The tyre gives a wall-climbing toy its grip on paint, glass and hard floors. Two per toy, so 400,000 a year.

It goes on a rigid plastic wheel: rim 14.0 mm in diameter and 4.0 mm wide, with a ridge round its middle that is 0.5 mm high, 1.6 mm wide at the foot and 0.6 mm at the top. The axle should run 9 mm above the wall; a few tenths either way are taken up elsewhere. The wheel arch leaves a radius of 9.8 mm.

Going up, suction presses each tyre on with 1.1 N, and it has to pull with 0.8 N without slipping. It turns at up to 240 rpm. It must stay on the rim without glue, and leave no marks on the wall.

Pulling 0.8 N with 1.1 N behind it takes a friction of 0.73. That rules out hard plastics, so the tyre is soft silicone. On clean glass or paint I count on about 0.9; dust will lower it, and the margin must be tested.

It is a plain ring, 18 mm outside and 4 mm wide, pressed in a closed mould. The bore is 13.6 mm, so the tyre is stretched by 0.4 mm onto the 14 mm rim. A groove of the ridge's shape runs round the bore and keeps it from creeping sideways.

Stretching also makes it grow. The section keeps its area, so the outer radius becomes √(9² + 7² - 6.8²) = 9.15 mm. That is within the few tenths allowed for the axle's height, and leaves about 0.65 mm to the arch.

The outer edges are rounded by 0.6 mm. The wall is 2.2 mm thick, enough to flatten a little where it touches.

The part in build123d (millimetres):

```python
"""Tyre. Stretched over the rim and its ridge."""

from build123d import *

TYRE_D = 18.0
RIM_D = 14.0
WHEEL_W = 4.0
RIM_RIDGE = 0.5
TYRE_STRETCH = 0.4


def rim_ridge(r):
    """The ridge that keeps the tyre on, as (radius, z)."""
    return [(r + out, WHEEL_W / 2 + z) for out, z in ((0, -0.8), (RIM_RIDGE, -0.3), (RIM_RIDGE, 0.3), (0, 0.8))]


seat = (RIM_D - TYRE_STRETCH) / 2
with BuildPart() as tyre:
    with BuildSketch(Plane.XZ):
        Polygon((TYRE_D / 2, 0), (TYRE_D / 2, WHEEL_W), (seat, WHEEL_W), *rim_ridge(seat)[::-1], (seat, 0), align=None)
    revolve(axis=Axis.Z)
    fillet(tyre.edges().filter_by(GeomType.CIRCLE).group_by(SortBy.RADIUS)[-1], 0.6)

result = tyre.part
```
